A sorting machine keeps its keyboard (360 × 130 mm), a loose plate 330 mm long and a hand tool in a drawer under the worktop, 100 N in all. This is the drawer's body. Measure from the frame's front plane, the centreline and the top of the rail beneath.

Ball slides offer inner faces at ±292.3, with M4 threads 40 and 360 back, 36 up. The drawer's front plate has its inner face 18.8 forward. Through both go a pull's M5 screws at ±50, 56 up, two 16 mm locks at ±226, 21 up, and a cable hole on the centreline, 17 up. Each lock's tongue reaches 26 mm from its axis and swings down into the rail's slot, 12.5 to 15.5 back. The next rail is 91 up. The travel is 300 mm; 60 a year.

A shallow box carrying 100 N between two slides can be one folded sheet: 1.2 mm DC01, cut by laser, bent up on four sides and powder coated.

It is 583.6 mm wide, which leaves 0.5 mm at each slide for a shim, so the slides run parallel even if the frame isn't exact. The floor's underside is 4 mm above the rail. It runs back to 420 mm, behind the last slide screws at 360.

Sides and back are 52 mm high. The front rises to 65 mm, because the pull's screws pass 52 mm above the underside and need metal over them. The front lies flat against the front plate, so pull and locks clamp the two together.

The lock tongues must pass the floor. Two slots, 60 × 8 mm and centred 15 mm back, let them swing: at the floor's upper face, 15.8 mm below its axis, the tongue is only about 21 mm off centre.

The model, in CadQuery:

```python
"""Drawer tray, drawn upside down: its underside lies on z = 0, 4 above the rail, and its walls hang down. y runs back from the frame's front plane.
The heights TRAY_Z, SLIDE_Z, PULL_Z, LOCK_Z and DRAIN_Z count from the ground, where the rail's top is at 679."""

import math

import cadquery as cq

WIDTH = 670
BAR = 30  # slotted profile, slot 8
OPENING = WIDTH - 2 * BAR
FRAME_PLAY = 0.5
FOLDED_X = OPENING / 2 - FRAME_PLAY
SLIDE_Z = 715
SHEET, BEND_R = 1.2, 1.5
DRAWER_T = 20
TRAY_Z, TRAY_D, TRAY_H, TRAY_FRONT_H = 683, 420, 52, 65
SLIDE_T = 12.7
SLIDE_TAPPED = (40, 360)
PULL_X, PULL_Z, LOCK_X, LOCK_Z, LOCK_D, DRAIN_Z = 50, 735, 226, 700, 16, 696
CLEAR = {3: 3.4, 4: 4.5, 5: 5.5, 6: 6.6, 8: 9}


def flange(plane, s, reach, length, height, t=SHEET, r=BEND_R):
    """A flange bent down from the sheet under z = 0: its outer face lies at reach on side s of the workplane, and it runs over length."""
    c = reach - r - t
    k = math.sqrt(0.5)
    return (
        plane.moveTo(s * c, 0)
        .threePointArc((s * (c + k * (r + t)), (k - 1) * (r + t)), (s * reach, -r - t))
        .lineTo(s * reach, -height)
        .lineTo(s * (reach - t), -height)
        .lineTo(s * (reach - t), -r - t)
        .threePointArc((s * (c + k * r), k * r - r - t), (s * c, -t))
        .close()
        .extrude(length)
    )


def drawer_holes(body, y):
    """Pull, locks and lead hole go through the drawer's front and its tray; y is the outer face."""
    return (
        body.copyWorkplane(cq.Workplane("XZ", origin=(0, y, 0)))
        .pushPoints([(s * PULL_X, TRAY_Z - PULL_Z) for s in (-1, 1)])
        .hole(CLEAR[5], SHEET)
        .pushPoints([(s * LOCK_X, TRAY_Z - LOCK_Z) for s in (-1, 1)])
        .hole(LOCK_D + 0.3, SHEET)
        .pushPoints([(0, TRAY_Z - DRAIN_Z)])
        .hole(9, SHEET)
    )


side, front, bend = FOLDED_X - SLIDE_T, DRAWER_T - SHEET, BEND_R + SHEET
x, y = (bend - side, side - bend), (bend - front, TRAY_D - bend)
across = cq.Workplane("YZ", origin=(x[0], 0, 0))
tray = (
    cq.Workplane("XY", origin=(x[0], y[0], -SHEET))
    .box(x[1] - x[0], y[1] - y[0], SHEET, centered=False)
    .union(flange(across, -1, front, x[1] - x[0], TRAY_FRONT_H))
    .union(flange(across, 1, TRAY_D, x[1] - x[0], TRAY_H))
)
for s in (-1, 1):
    tray = tray.union(flange(cq.Workplane("XZ", origin=(0, y[1], 0)), s, side, y[1] - y[0], TRAY_H))
tray = (
    tray.copyWorkplane(cq.Workplane("YZ", origin=(side, 0, 0)))
    .pushPoints([(a, TRAY_Z - SLIDE_Z) for a in SLIDE_TAPPED])
    .hole(CLEAR[4])
)
tray = drawer_holes(tray, -front)
tray = (
    tray.copyWorkplane(cq.Workplane("XY"))
    .pushPoints([(-LOCK_X, BAR / 2), (LOCK_X, BAR / 2)])
    .slot2D(60, 8)
    .cutBlind(-SHEET)
)

result = tray
```
